A drawer box for 200 N of toiletries runs on slides hidden beneath it. Design its side wall, one part for left and right.

Datum: inner face, middle of the length, lower edge.
- End boards of the box: 12 mm thick, inner faces 213 mm to either side of the middle.
- Bottom: 6 mm sheet, underside 13 mm up, reaching 4.5 mm past the inner face. The slides carry it from below and need that 13 mm free.
- Outside: slide metal begins 19 mm from the inner face.
- Above: the next drawer's slide is 186 mm up.
- When a full drawer stops hard, the goods pull the end boards away with about 100 N at each side.

Eight to a cabinet, 4,000 a year. Damp air.

The pull runs along the wall, so the corners should lock in that direction and not rely on glue alone. Each end has five dovetails with 8 degree flanks, 8 mm long, which stop 4 mm short of the end board's outer face. They are 5.5 mm thick, and their necks add up to about 318 mm², so 100 N is 0.3 MPa.

The wall is 12 mm plywood, which stays straight in damp air and leaves 7 mm to the slides. At 170 mm high it clears the next drawer's slide by 16 mm. A groove 6.2 mm wide and 5 mm deep starts 13 mm up and takes the bottom.

Only the outer layer carries tails. The rest is cut back square at the shoulders, so the router cuts everything with the board lying flat. Both ends are alike, and one part turned round serves either side.

The model, in CadQuery:

```python
"""Drawer side. Origin in the middle of the lower outer edge."""

import cadquery as cq
from math import radians, tan

THIN = 6  # drawer bottom
FIT = 0.2  # room for glue
SLOT = THIN + FIT
WALL = 12
RECESS = 13
BOX_L = 450
BOX_H = 170
BOX_GROOVE = 5
TAIL_D = 14
TAIL_L = 8
TAIL_ANGLE = 8
TAIL_FIT = 0.1
TAIL_T = 5.5
TAIL_R = 1.6
TAIL_NECK = TAIL_D - 2 * TAIL_L * tan(radians(TAIL_ANGLE))
TAIL_PITCH = TAIL_D + TAIL_NECK
TAILS = [40 + k * TAIL_PITCH for k in range(5)]
SHOULDER = BOX_L / 2 - WALL
HANDS = (-1, 1)


def tails(end):
    """Corners (y, z) of the tails on one end of a side, from the bottom up."""
    flank = ((SHOULDER, TAIL_NECK / 2 - TAIL_FIT), (SHOULDER + TAIL_L, TAIL_D / 2 - TAIL_FIT))
    return [(end * y, z + hand * half) for z in TAILS for hand in HANDS for y, half in flank[::-hand]]


outline = [
    (SHOULDER, 0), *tails(1), (SHOULDER, BOX_H),
    (-SHOULDER, BOX_H), *tails(-1)[::-1], (-SHOULDER, 0),
]

# The tails' layer, rounded where the tails meet the shoulders
side = (
    cq.Workplane("YZ")
    .polyline(outline)
    .close()
    .extrude(TAIL_T)
    .edges("|X")
    .edges(cq.selectors.BoxSelector((0, -SHOULDER - 1, 1), (TAIL_T, SHOULDER + 1, BOX_H - 1)))
    .fillet(TAIL_R)
)

# The rest of the thickness, between the shoulders
side = side.union(
    cq.Workplane("XY", origin=(TAIL_T, 0, 0))
    .box(WALL - TAIL_T, 2 * SHOULDER, BOX_H, centered=(False, True, False))
)

# Groove for the drawer bottom
side = side.cut(
    cq.Workplane("XY", origin=(WALL - BOX_GROOVE, 0, RECESS))
    .box(BOX_GROOVE, 2 * BOX_L, SLOT, centered=(False, True, False))
)

result = side
```
